Please design the rear skin of a machine cabinet 1,500 mm wide. Datum: cabinet middle and floor; plus is to the right, seen from the front.

It covers heights 135 to 732 mm and turns both rear corners, where the table above has a 20 mm radius. The side skins, 2 mm thick, start 108 mm in front of the rear face. The frame's rear rail, a 60 mm square steel tube, runs 28 mm inside the rear skin, at heights 663 to 723.

Two covers, 580 x 447 mm with fans, are centred at ±330 mm, height 391.5. Each has four M5 screws, 260 mm to either side and 205 mm above and below. The fans need openings behind them of at least 450 x 340 mm.

Also to be carried:
- main switch at 0, height 620: 12 mm shaft hole, four M4 screws on a 48 mm square
- mains gland M25 at 280, height 641
- two gas inlets and a socket, 22.5 mm, at 380, 450 and 520, height 641

A pulled mains cord loads the gland with 200 N. Number: 200 a year.

One sheet makes the rear and both corners, so no seam shows at the back. It is 2 mm DC01, laser cut and folded, which needs no press tool at this number.

The ends turn forward by 108 mm and meet the side skins edge to edge, where they are welded. The bends have 18 mm inside radius, 20 mm outside, to follow the table's corners.

Each opening is 490 x 370 mm with 15 mm corners. Between them stays a web of 170 mm, and above them a strip of 155 mm. The switch sits where the two meet. The gland and the three 22.5 mm holes lie in the strip, above the covers' upper edges, so a cover comes off with cord and hoses connected. They hang down across the cover at +330, though, and must be held aside.

The gland's hole is 25.2 mm. The eight cover screws get pressed-in standoffs in 7.1 mm holes, since the sheet is too thin to tap for M5.

The sheet alone is too weak for the pulled cord. Held only at its ends, and with the covers off, it would bend out by at least 27 mm under 200 N at the gland, reckoned without openings and with both ends held fast. So a channel of 3 mm steel, 100 mm long, 50 mm high and 28 mm deep, ties the strip to the frame's rear rail, centred at 280, height 693. Its two edges are welded to the sheet first. Its back is welded to the rail once the wall stands, from above and below, before the table goes on. The gland lies 27 mm below the channel, and the sheet sees 200 x 27 / (100 x 2² / 6) = 81 MPa, against a yield of at least 140 MPa.

The part in CadQuery (millimetres):

```python
"""Rear wall. The origin is on its rear face, in the middle, 433.5 mm above the floor; x is to the right seen from the cabinet's front, y up, z forward."""

import cadquery as cq

SIDES = (-1, 1)
CLEAR = {3: 3.4, 4: 4.5, 5: 5.5, 6: 6.6, 8: 9}
WIDTH = 1500
TABLE_TOP = 745
TABLE_T = 12
CORNER_R = 20
TABLE_UNDER = TABLE_TOP - TABLE_T
SILL_Z = 135
SKIN = 2
BEND_R = 2
SKIN_TOP = TABLE_UNDER - 1
RECESS = 108
PANEL_Z = 391.5
REAR_PANEL_X = 330
REAR_SCREWS = [(i * 260, j * 205) for i in SIDES for j in SIDES]
OPENING_H = 370
WALL_Z, WALL_H = (SILL_Z + SKIN_TOP) / 2, SKIN_TOP - SILL_Z
BAND_Z = 641  # height of the fittings above the panels
BUTTON_HOLE = 22.5
MAINS_X, GAS_INLET_X, AIR_INLET_X, INTERLOCK_X, GLAND_HOLE = 280, 380, 450, 520, 25.2  # on the rear wall
SWITCH_Z = 620
SWITCH_HOLES = 48
TIE_Z, TIE_L, TIE_H, TIE_DEEP, TIE_T = 693, 100, 50, 28, 3  # channel over the gland, welded to the sheet and to the frame's rear rail


def square(pitch):
    return [(i * pitch / 2, j * pitch / 2) for i in SIDES for j in SIDES]


def drill(body, points, d):
    """Holes through the sheet."""
    front = cq.Workplane("XY", origin=(0, 0, SKIN))
    return body.copyWorkplane(front).pushPoints(points).hole(d, SKIN)


def folded(plane, width, flange, length, t, r=BEND_R):
    """Sheet with a flange bent up at each end of its width, and length long across the plane."""
    x, outer = width / 2, r + t
    return (
        cq.Workplane(plane)
        .moveTo(-x, flange)
        .lineTo(-x, outer)
        .tangentArcPoint((outer, -outer))
        .lineTo(x - outer, 0)
        .tangentArcPoint((outer, outer))
        .lineTo(x, flange)
        .lineTo(x - t, flange)
        .lineTo(x - t, outer)
        .tangentArcPoint((-r, -r))
        .lineTo(-x + outer, t)
        .tangentArcPoint((-r, r))
        .lineTo(-x + t, flange)
        .close()
        .extrude(length / 2, both=True)
    )


wall = folded("XZ", WIDTH, RECESS, WALL_H, SKIN, CORNER_R - SKIN)

openings = (
    cq.Workplane("XY")
    .pushPoints([(s * REAR_PANEL_X, PANEL_Z - WALL_Z) for s in SIDES])
    .rect(490, OPENING_H)
    .extrude(SKIN)
    .edges("|Z")
    .fillet(15)
)
wall = wall.cut(openings)

wall = drill(wall, [(s * REAR_PANEL_X + x, PANEL_Z - WALL_Z + y) for s in SIDES for x, y in REAR_SCREWS], 7.1)  # M5 standoffs
wall = drill(wall, [(x, BAND_Z - WALL_Z) for x in (GAS_INLET_X, AIR_INLET_X, INTERLOCK_X)], BUTTON_HOLE)
wall = drill(wall, [(MAINS_X, BAND_Z - WALL_Z)], GLAND_HOLE)
wall = drill(wall, [(0, SWITCH_Z - WALL_Z)], 12)
wall = drill(wall, [(x, SWITCH_Z - WALL_Z + y) for x, y in square(SWITCH_HOLES)], CLEAR[4])

# the channel's back lies on the rail, and its edges stand on the sheet
tie_plane = cq.Plane(origin=(MAINS_X, TIE_Z - WALL_Z, SKIN + TIE_DEEP), xDir=(0, 1, 0), normal=(-1, 0, 0))
wall = wall.union(folded(tie_plane, TIE_H, TIE_DEEP, TIE_L, TIE_T))

result = wall
```
